Four sealed batteries of 13 kg hang under the platform of a ride-on machine in this part. Each lies flat, 225 mm across the machine, 175 along and 120 high. Measured from the front one's centre, the others follow at 195, 430 and 683 mm.

The part bolts up under two 38.1 mm rails, 280 mm between centres, whose undersides are 103.9 mm above the floor. M6 threads wait in each rail at -61.5, 208.5, 468.5 and 728.5 mm. Cross tubes 50.8 mm wide join the rails, level with them, at 311.5, 548.5 and 798.5 mm. Two 12.7 mm square tubes, 100 mm long, are welded across the tray's floor at 97.5 and 585.5 mm, before it is painted. Nothing may hang lower than 45 mm above the floor. A strap of 38 × 1.2 mm goes right round each battery and must pass beneath it. Two 6 mm leads leave sideways, one on each side, at 584.5 mm and 75 mm above the floor. Expect bumps of 3 g and some rain. 200 a year.

Most of the height is already spent: between the 45 mm limit and the batteries there must be a strap and a floor. Thin sheet is the answer, S235 of 1.9 mm, laser-cut and folded, which needs no tool for 200 a year.

The section is a trough 227 mm wide inside, with flanges that bolt under the rails. Its underside is 47 mm up, so a strap beneath it still clears 45. One battery bends the floor with 128 × 227 / 8 = 3.6 N m over 175 mm of length: 35 MPa at rest and 104 at 3 g.

End lips 28 mm high stop the front of the first battery and the rear of the last, with 1 mm of play. They do nothing for the gaps of 20, 60 and 78 mm between the batteries: there the cross tubes and the two welded tubes stop each battery within 6 mm. The tray must not be used without its welded tubes, or the last battery can slide onto the main leads. Eight slots of 40 × 6 mm, at the battery edges, let the straps through. Six 8 mm holes drain the floor, and a 16 mm hole in each side takes a lead in its grommet. The edges are brushed before folding.

The part in CadQuery (millimetres):

```python
"""Battery tray. Its cut edges are brushed 0.2 to 0.5 before folding; they are drawn square

z is the height above the floor. y runs to the rear, and the front battery's centre lies at y = -528.5.
"""

import cadquery as cq

SIDES = (1, -1)
SHEET = 1.9
TUBE = 38.1
M6 = 6.6
SKIRT = 45
DECK = 145
DECK_WALL = 3
FRAME_TOP = DECK - DECK_WALL
FRAME_LOW = FRAME_TOP - TUBE
RAIL_X = 140
BATTERY = (225, 175, 120)
BATTERY_Y = (-528.5, -333.5, -98.5, 154.5)
TRAY_LOW = SKIRT + 2  # the batteries' straps pass under the tray, and nothing may hang lower than SKIRT
TRAY_FLOOR, TRAY_HALF, TRAY_LIP, TRAY_FLANGE, TRAY_BOLTS = TRAY_LOW + SHEET, 113.5, 28, 157, (-590, -320, -60, 200)
STRAP_SLOT = (40, 6, 1)
BEND_R = 2.5
BEND_OUT = BEND_R + SHEET

TRAY_SCREWS = [(side * RAIL_X, y) for side in SIDES for y in TRAY_BOLTS]
TRAY_Y, TRAY_END = (BATTERY_Y[0] - BATTERY[1] / 2 - 1, BATTERY_Y[-1] + BATTERY[1] / 2 + 1), 100  # its length inside, half the width of its end lips
TRAY_MID, TRAY_REACH = (TRAY_Y[0] + TRAY_Y[1]) / 2, (TRAY_Y[1] - TRAY_Y[0]) / 2
TRAY_WAY, TRAY_WAY_D = (56, 75), 16  # the two main leads leave through its sides
TRAY_DRAINS, DRAIN_D = [(side * 60, y) for side in SIDES for y in (-431, -217, 20)], 8
STRAP_SLOTS = [y + end * BATTERY[1] / 2 for y in BATTERY_Y for end in (-1, 1)]  # the first and the last part the end lips

# floor, side walls and flanges
sides = (
    cq.Workplane("XZ", origin=(0, TRAY_Y[1] - BEND_R, 0))
    .moveTo(0, TRAY_LOW)
    .lineTo(TRAY_HALF - BEND_R, TRAY_LOW)
    .tangentArcPoint((BEND_OUT, BEND_OUT))
    .lineTo(TRAY_HALF + SHEET, FRAME_LOW - BEND_OUT)
    .tangentArcPoint((BEND_R, BEND_R))
    .lineTo(TRAY_FLANGE, FRAME_LOW - SHEET)
    .lineTo(TRAY_FLANGE, FRAME_LOW)
    .lineTo(TRAY_HALF + BEND_OUT, FRAME_LOW)
    .tangentArcPoint((-BEND_OUT, -BEND_OUT))
    .lineTo(TRAY_HALF, TRAY_FLOOR + BEND_R)
    .tangentArcPoint((-BEND_R, -BEND_R))
    .lineTo(0, TRAY_FLOOR)
    .mirrorY()
    .extrude(2 * (TRAY_REACH - BEND_R))
)

# end lips
ends = (
    cq.Workplane("YZ", origin=(0, TRAY_MID, 0))
    .moveTo(0, TRAY_LOW)
    .lineTo(TRAY_REACH - BEND_R, TRAY_LOW)
    .tangentArcPoint((BEND_OUT, BEND_OUT))
    .lineTo(TRAY_REACH + SHEET, TRAY_FLOOR + TRAY_LIP)
    .lineTo(TRAY_REACH, TRAY_FLOOR + TRAY_LIP)
    .lineTo(TRAY_REACH, TRAY_FLOOR + BEND_R)
    .tangentArcPoint((-BEND_R, -BEND_R))
    .lineTo(0, TRAY_FLOOR)
    .mirrorY()
    .extrude(TRAY_END, both=True)
)

screw_holes = (
    cq.Workplane("XY", origin=(0, 0, FRAME_LOW + 1))
    .pushPoints(TRAY_SCREWS)
    .circle(M6 / 2)
    .extrude(-(SHEET + 2))
)
lead_holes = (
    cq.Workplane("YZ")
    .pushPoints([TRAY_WAY])
    .circle(TRAY_WAY_D / 2)
    .extrude(TRAY_FLANGE, both=True)
)
drains = (
    cq.Workplane("XY", origin=(0, 0, TRAY_LOW - 1))
    .pushPoints(TRAY_DRAINS)
    .circle(DRAIN_D / 2)
    .extrude(SHEET + 2)
)
strap_slots = (
    cq.Workplane("XY", origin=(0, 0, TRAY_LOW - 1))
    .pushPoints([(0, y) for y in STRAP_SLOTS])
    .rect(STRAP_SLOT[0], STRAP_SLOT[1])
    .extrude(TRAY_LIP + SHEET + 2)
    .edges("|Z")
    .fillet(STRAP_SLOT[2])
)

result = sides.union(ends).cut(screw_holes).cut(lead_holes).cut(drains).cut(strap_slots)
```
